Bed of a ball screw stage, 300 a year, indoors; no shimming. Datum: x from the far end plate's inner face, y from the screw, z from the machine.
- Rails: 15 wide, 318 long, y ±55, underside z 31; M4 from x 10, pitch 60.
- Screw supports: 70 wide, feet z 20; M8 at x 12 and 299.5, y ±26.
- End plates: 12 thick, outside x 0 and 320, feet z 17; M5 mid-thickness, y ±20, ±57.5.
- Motor plate: inner face x 385, 10 thick; notch 64.12 wide, roof z 5; M4 at x 389, y ±26.
- Its braces: feet z 17; M5 at x 354, y ±50.
- Machine: M6 at x 100 and 220, y ±20.
- Sensors: M3 pairs 19 apart about x 90 and 230, z 24, +y side.

A nut housing 64 wide passes at z 27. Loads: 900 N per guide block; 3.2 kN along x per support. Keep it light.

The heights call for a channel between two raised ledges. At 300 a year I mill that from 6061-T6 plate and anodise it. The channel is 87 mm wide, so the nut housing has 11.5 mm each side.

With no shims, position must come from the metal. Each rail, support and the motor plate gets a 2 mm shoulder to be pushed against, and all seats and shoulders are cut in one set-up. The support shoulders are short lands on the +y side.

A 64 mm tongue carries the motor plate. It stops 1 mm short of the plate's outer face, so a motor bears on the plate alone.

The M8 threads run through the full 20 mm floor. Between the bolted bands, three pockets 14 mm deep remove nearly 1 kg and leave 6 mm under the channel. M6 heads sink into the floor; screws for plates and braces come from below. Two more M5 holes lie at x 30.

The model, in build123d:

```python
"""Base."""

import math
from build123d import *

PITCH = {2: 0.4, 3: 0.5, 4: 0.7, 5: 0.8, 6: 1, 8: 1.25}
CLEAR = {3: 3.4, 4: 4.5, 5: 5.5, 6: 6.6, 8: 9}
COUNTERBORE = {3: 6, 4: 7.5, 5: 10, 6: 11, 8: 14}
SHORT_TAP = {3: 6, 4: 8, 5: 10, 6: 12}  # depth of a blind thread
RUN_OUT = 3  # pitches that the drill goes past a blind thread
POINT = 140  # drill point
SPAN = 320  # between the end plates
BASE_W = 140
FLOOR = 17  # under the end plates and the bracket arms
LEDGE = 31  # rail seats
CHANNEL_W = 87
SHOULDER_H = 2  # rails, supports and motor plate are pushed against such shoulders while their screws are tightened
AXIS = 45  # height of the screw
LAND_GAP = (17, 285)  # beyond these, a low land on the +y side of the channel is the shoulder of each support
LAND_WAY = 14  # width of the cut between the lands
LAND_R = 4.5
PLATE_T = 12
BASE_END = 361
BASE_CORNER = 10
TONGUE_W = 64
TONGUE_T = 7
TONGUE_SEAT = TONGUE_T - SHOULDER_H  # the step that the motor plate stands in
TONGUE_SHORT = 1  # the tongue ends behind the motor face, so a motor bears on the plate alone
TONGUE_SINK = (8, 2.5)  # for the button heads
TONGUE_ROOT = 3.5  # a little over the cutter's radius
FOOT_X = (100, SPAN - 100)  # M6 holes to the machine
FOOT_Y = 20
FOOT_SINK = 7
SPARE_X = 30  # M5
SPARE_Y = 34
SENSOR_PITCH = 19  # M3 pairs in the +y side, for the buyer's home and limit sensors; their leads stay outside the channel
SENSOR_Z = 24
SENSOR_PAST = 5  # beyond each end of the stroke
RELIEFS = ((36, 90), (110, 210), (230, 282))  # pockets in the underside, between the bolted bands
RELIEF_W = 124
RELIEF_DEEP = 14
RELIEF_R = 10
BASE_SINK = 5.5  # heads of the M5 screws that come from below
PLATE_HOLE_Y = 57.5  # outer M5 screws of the end plates
PLATE_SCREW_Y = (-PLATE_HOLE_Y, -FOOT_Y, FOOT_Y, PLATE_HOLE_Y)
PLATE_X = (-PLATE_T / 2, SPAN + PLATE_T / 2)
MOTOR_X = 385
MOTOR_W = 110
MOTOR_T = 10
TONGUE_SCREW_X = 4  # from the plate's inner face
TONGUE_SCREW_Y = 26
ARM_T = 10
ARM_Y = (MOTOR_W - ARM_T) / 2
ARM_FOOT_SCREW = 31  # from the motor plate
MOTOR_FACE = MOTOR_X + MOTOR_T
TONGUE_END = MOTOR_FACE - TONGUE_SHORT
RAIL_Y = 55
RAIL_W = 15
RAIL_PITCH = 60
RAIL_HOLES = 6
RAIL_X = [SPAN / 2 + RAIL_PITCH * (k - (RAIL_HOLES - 1) / 2) for k in range(RAIL_HOLES)]
SUPPORT_W = 70
SUPPORT_FOOT = 25
SUPPORT_BOLT_Y = 26  # M8
FLOATING_T = 20
FIXED_T = 24
FLOATING_X = 2  # from the far end plate
BED = AXIS - SUPPORT_FOOT  # the channel's floor, on which both stand
BEARING_W = 8
BEARING_SEAT = 2 * BEARING_W
COLLAR_L = 5.5
LOCKNUT_T = 8
LOCKNUT_GAP = 3  # to the drive end plate
LOCKNUT_X = SPAN - LOCKNUT_GAP - LOCKNUT_T
FIXED_X = LOCKNUT_X - COLLAR_L - BEARING_SEAT
STROKE = 130
ALONG = (Align.MIN, Align.CENTER, Align.MIN)
SIDES = (1, -1)


def both(x, y):
    return [(x, side * y) for side in SIDES]


RAIL_SCREWS = [p for x in RAIL_X for p in both(x, RAIL_Y)]
FOOT_HOLES = [p for x in FOOT_X for p in both(x, FOOT_Y)]
SPARE_HOLES = both(SPARE_X, SPARE_Y)
SENSOR_X = [SPAN / 2 + end * (STROKE / 2 + SENSOR_PAST) + side * SENSOR_PITCH / 2 for end in SIDES for side in SIDES]
SUPPORT_BOLTS = both(FLOATING_X + FLOATING_T / 2, SUPPORT_BOLT_Y) + both(FIXED_X + FIXED_T / 2, SUPPORT_BOLT_Y)
PLATE_SCREWS = [(x, y) for x in PLATE_X for y in PLATE_SCREW_Y]
ARM_FOOT_SCREWS = both(MOTOR_X - ARM_FOOT_SCREW, ARM_Y)
TONGUE_SCREWS = both(MOTOR_X + TONGUE_SCREW_X, TONGUE_SCREW_Y)


def blind_hole(d, depth, core, drilled):
    """Runs down from z = 0: d wide to depth, then as the drill left it."""
    tip = core / 2 / math.tan(math.radians(POINT / 2))
    with BuildPart() as hole:
        with BuildSketch(Plane.XZ):
            Polygon((0, 0), (0, -drilled - tip), (core / 2, -drilled), (core / 2, -depth), (d / 2, -depth), (d / 2, 0), align=None)
        revolve(axis=Axis.Z)
    return hole.part


def tapped_hole(d, depth=None):
    depth = depth or SHORT_TAP[d]
    return blind_hole(d, depth, d - PITCH[d], depth + RUN_OUT * PITCH[d])


def facing(at, normal):
    return Plane(origin=at, z_dir=normal).location


with BuildPart() as base:
    with BuildSketch() as plan:
        with Locations((-PLATE_T, 0)):
            Rectangle(BASE_END + PLATE_T, BASE_W, align=(Align.MIN, Align.CENTER))
        fillet(plan.vertices().group_by(Axis.X)[-1], BASE_CORNER)
    extrude(amount=FLOOR)
    with Locations((BASE_END, 0, 0)):  # tongue under the motor plate
        Box(TONGUE_END - BASE_END, TONGUE_W, TONGUE_T, align=ALONG)
    with Locations((MOTOR_X, 0, TONGUE_SEAT)):
        Box(MOTOR_T, TONGUE_W, SHOULDER_H, align=ALONG, mode=Mode.SUBTRACT)
    fillet([base.edges().filter_by(Axis.Z).sort_by_distance((x, y, TONGUE_T / 2))[0] for x, y in both(BASE_END, TONGUE_W / 2)], TONGUE_ROOT)
    with BuildSketch(Plane.YZ):  # ledges, each with a shoulder for its rail
        edge = RAIL_Y - RAIL_W / 2
        Polygon((CHANNEL_W / 2, FLOOR), (BASE_W / 2, FLOOR), (BASE_W / 2, LEDGE), (edge, LEDGE), (edge, LEDGE + SHOULDER_H), (CHANNEL_W / 2, LEDGE + SHOULDER_H), align=None)
        mirror(about=Plane.YZ)
    extrude(amount=SPAN)
    with Locations((0, 0, FLOOR)):
        Box(SPAN, CHANNEL_W, BED - FLOOR, align=ALONG)
    with BuildSketch(Plane.XY.offset(BED)):  # lands beside the supports
        with Locations((0, CHANNEL_W / 2)):
            Rectangle(SPAN, (CHANNEL_W - SUPPORT_W) / 2, align=(Align.MIN, Align.MAX))
        with Locations((LAND_GAP[0], CHANNEL_W / 2)):
            RectangleRounded(LAND_GAP[1] - LAND_GAP[0], LAND_WAY, LAND_R, align=(Align.MIN, Align.MAX), mode=Mode.SUBTRACT)
    extrude(amount=SHOULDER_H)
    with BuildSketch():
        for start, end in RELIEFS:
            with Locations(((start + end) / 2, 0)):
                RectangleRounded(end - start, RELIEF_W, RELIEF_R)
    extrude(amount=RELIEF_DEEP, mode=Mode.SUBTRACT)
    with Locations([(x, y, LEDGE) for x, y in RAIL_SCREWS]):
        add(tapped_hole(4), mode=Mode.SUBTRACT)
    with Locations([(x, y, BED) for x, y in FOOT_HOLES]):
        CounterBoreHole(CLEAR[6] / 2, COUNTERBORE[6] / 2, FOOT_SINK)
    with Locations([(x, y, BED) for x, y in SPARE_HOLES]):
        add(tapped_hole(5), mode=Mode.SUBTRACT)
    with Locations([(x, y, BED) for x, y in SUPPORT_BOLTS]):
        Hole(8 / 2)
    with Locations([facing((x, BASE_W / 2, SENSOR_Z), (0, 1, 0)) for x in SENSOR_X]):
        add(tapped_hole(3), mode=Mode.SUBTRACT)
    with Locations([facing((x, y, 0), (0, 0, -1)) for x, y in PLATE_SCREWS + ARM_FOOT_SCREWS]):
        CounterBoreHole(CLEAR[5] / 2, COUNTERBORE[5] / 2, BASE_SINK)
    with Locations([facing((x, y, 0), (0, 0, -1)) for x, y in TONGUE_SCREWS]):
        CounterBoreHole(CLEAR[4] / 2, TONGUE_SINK[0] / 2, TONGUE_SINK[1])

result = base.part
```
